Two gear cases of a tracked mower's rear axle stand in line, joined by a steel tube of 44.45 mm outside diameter, and this part fixes one end of that tube to its case. The case offers a flat round pad about 99 mm across with four M8 threads, 18 mm deep in aluminium, on a 76 mm circle at 45 degrees to the case's centre line, and a 44.65 mm bore in its middle that the tube's end enters by 2.5 mm. When the tracks pull against each other the joint may have to pass 240 N m, in mud and water; 600 are needed a year.

The tube centres itself in the case's bore, so this flange only has to clamp. That lets it stay a plain laser-cut ring of S235 with no machining, tumbled to take off the sharp edges and then welded to the tube.

Its 100 mm outside diameter covers the pad. The 44.85 mm bore slips over the tube with 0.4 mm to spare. Four 9 mm holes take M8 flange bolts, whose 18 mm heads end 29 mm from the centre. The tube's wall is at 22.2, so nearly 7 mm is left for the weld.

At 240 N m each bolt carries 240 / (4 x 0.038) = 1.6 kN across its shank, which is little for an M8. The plate is 9.53 mm thick. A 25 mm bolt then reaches 15.5 mm into the aluminium, almost two diameters, without touching the bottom of an 18 mm thread.

The part in build123d (millimetres):

```python
"""Middle flange."""

from functools import cache
from math import cos, radians, sin
from build123d import *

FLANGE = 9.53
CLEAR = {3: 3.4, 4: 4.5, 5: 5.5, 6: 6.6, 8: 9, 10: 11, 12: 13}  # clearance holes
FLANGE_PCD = 76
FLANGE_D = 100
MIDDLE_TUBE = 44.45
UP = (Align.CENTER, Align.CENTER, Align.MIN)


def polar(radius, angle, u=0, v=0):
    return (u + radius * cos(radians(angle)), v + radius * sin(radians(angle)))


def ring_of(diameter, count, first=0, u=0):
    return [polar(diameter / 2, first + 360 * k / count, u) for k in range(count)]


def holes(plane, points, diameter, depth=None):
    """Round holes square to plane: to a depth against its normal, or right through."""
    with BuildSketch(plane) as circles:
        with Locations(*points):
            Circle(diameter / 2)
    extrude(circles.sketch, amount=depth or 2000, dir=-plane.z_dir, both=depth is None, mode=Mode.SUBTRACT)


FLANGE_BOLTS = ring_of(FLANGE_PCD, 4, 45)


def tube_flange(tube, thick):
    with BuildPart() as flange:
        Cylinder(FLANGE_D / 2, thick, align=UP)
        holes(Plane.XY, [(0, 0)], tube + 0.4)
        holes(Plane.XY, FLANGE_BOLTS, CLEAR[8])
    return flange.part


@cache
def make_middle_flange():
    return tube_flange(MIDDLE_TUBE, FLANGE)


result = make_middle_flange()
```
